Inside a laser scan head, two mirror motors must be held at right angles. From the lens axis at the head's underside (y to the rear), the first motor's axis is vertical at x 16, y 0, its shaft leaving downward at z 30. The second runs along y at x 0, z 20, its shaft leaving rearward at y -16. Each motor is 18 mm across and 33 long, then has a 22 mm cap with a 1.2 mm locating pin on its shoulder: at the rear of the first, on top of the second. The laser beam, 10 mm wide, arrives from the rear at x 16, z 20. The base's top is at z 8. Room ends at x ±32 (±28.5 below z 12, where the feet of the circuit boards' carriers lie), y -66 and z 80; keys can enter only at z 44, from the right at y 14 and from the left at y -34. Peak torque is 0.03 N·m and heat 1.5 W per motor. Sixty a year.

Two separate brackets would add their errors at the mirrors, so both bores are cut in one block of 6061-T6, which also spreads the motors' heat. A body on the base holds the second motor; an arm from z 33 to 63 reaches back over the beam and holds the first.

Bores of 18.02 mm let the motors slide in until their caps stop on the block, which sets the mirrors' positions. A 1.5 mm slit runs from each bore to the outside, and one M3 screw closes it. The slit also receives the 1.2 mm pin, 10 mm from the axis, so it sets the motor's angle as well, but only to within 0.9° either way. The rest is set by turning the motor in its bore, with the mirror held at zero by its servo, before the screw is tightened. Under the second bore only 3 mm of metal is left, and there the jaw bends.

Both clamp screws lie on the two lines a key can reach. Two M4 threads and two reamed dowel holes under the body, all on the fixed side of the slit, hold and locate the block. An M3 thread on top takes a pillar for a cover. It is anodised black against stray light.

CAD program (CadQuery, mm):

```python
"""Galvanometer block. Two slit clamps at right angles; each slit also takes its motor's locating pin."""

import cadquery as cq

UP = (0, 0, 1)
DOWN = (0, 0, -1)
RIGHT = (1, 0, 0)
LEFT = (-1, 0, 0)
FRONT = (0, -1, 0)
SIDES = (-1, 1)
PITCH = {3: 0.5, 4: 0.7, 5: 0.8, 6: 1, 8: 1.25}
CORE = {3: 2.5, 4: 3.3, 5: 4.2, 6: 5, 8: 6.8}
CLEAR = {3: 3.4, 4: 4.5, 5: 5.5, 6: 6.6, 8: 9}
COUNTERBORE = {3: 6, 4: 8, 5: 10, 6: 11}
LEAD_IN = 0.5
DOWEL_PRESS = 2.99
BASE_T = 8
BEAM_Z = 20
MIRROR_GAP = 16
GALVO_D = 18
GALVO_L = 33
MIRROR_ROOT = 3
X_MIRROR_L = 14
Y_MIRROR_L = 26
X_FACE, Y_FACE = BEAM_Z + MIRROR_ROOT + X_MIRROR_L / 2, -MIRROR_ROOT - Y_MIRROR_L / 2  # where the shafts leave the motors
CLAMP_X, CLAMP_Y, CLAMP_Z, SLIT = (-14, 1, 28), (Y_FACE - GALVO_L, -18, 20), (33, X_FACE + GALVO_L), 1.5  # steps of the galvanometer block, on which the motors' caps stop
BLOCK_SCREWS, BLOCK_DOWELS, PILLAR = ((15, -36), (22, -25)), ((23, -38), (13, -23)), (20, -36)
CARRIER_Y = -10
SERVO_Z = 38
KEY_HOLE = (-24, -2)
X_PINCH, Y_PINCH = [(CARRIER_Y + s * KEY_HOLE[0], BASE_T + SERVO_Z + KEY_HOLE[1] * s) for s in SIDES] if False else [
    (CARRIER_Y + s * KEY_HOLE[0], BASE_T + SERVO_Z + KEY_HOLE[1]) for s in SIDES
]  # y, z of the clamp screws


def both(size):
    return (-size, size)


def block(x, y, z):
    """A box between the given limits."""
    return (
        cq.Workplane("XY")
        .box(x[1] - x[0], y[1] - y[0], z[1] - z[0], centered=False)
        .translate((x[0], y[0], z[0]))
    )


def bore(body, d, depth, points, out=UP):
    """Holes that start at the points, on a face that looks along out."""
    for p in points:
        body = body.cut(cq.Workplane(cq.Plane(origin=p, normal=out)).circle(d / 2).extrude(-depth))
    return body


def tapped(body, m, depth, points, out=UP):
    """Blind threads, drilled three pitches deeper."""
    body = bore(body, m, depth, points, out)
    return bore(body, CORE[m], depth + 3 * PITCH[m], points, out)


def counterbored(body, m, sink, depth, points, out=UP):
    body = bore(body, CLEAR[m], depth, points, out)
    return bore(body, COUNTERBORE[m], sink, points, out)


(jaw, arm, right), (front, leg, rear), (under, top) = CLAMP_X, CLAMP_Y, CLAMP_Z
clamp = block((jaw, right), (front, leg), (BASE_T, top)).union(block((arm, right), (leg, rear), (under, top)))

# bores that fit the motors, with their lead-ins
clamp = bore(clamp, GALVO_D + 0.02, top - under, [(MIRROR_GAP, 0, top)])
clamp = clamp.faces(">Z").edges("%CIRCLE").chamfer(LEAD_IN)
clamp = bore(clamp, GALVO_D + 0.02, leg - front, [(0, front, BEAM_Z)], FRONT)
clamp = clamp.faces("<Y").edges("%CIRCLE").chamfer(LEAD_IN)

clamp = clamp.cut(block((MIRROR_GAP - SLIT / 2, MIRROR_GAP + SLIT / 2), (0, rear), (under, top)))
clamp = clamp.cut(block(both(SLIT / 2), (front, leg), (BEAM_Z, top)))

clamp = counterbored(clamp, 3, 3.5, right - MIRROR_GAP, [(right, *X_PINCH)], RIGHT)
clamp = bore(clamp, 3, MIRROR_GAP - arm, [(MIRROR_GAP, *X_PINCH)], RIGHT)
clamp = bore(clamp, CLEAR[3], -jaw, [(jaw, *Y_PINCH)], LEFT)
clamp = tapped(clamp, 3, 13, [(0, *Y_PINCH)], LEFT)
clamp = tapped(clamp, 4, 10, [(*p, BASE_T) for p in BLOCK_SCREWS], DOWN)
clamp = bore(clamp, DOWEL_PRESS, 7, [(*p, BASE_T) for p in BLOCK_DOWELS], DOWN)
clamp = tapped(clamp, 3, 8, [(*PILLAR, top)])

result = clamp
```
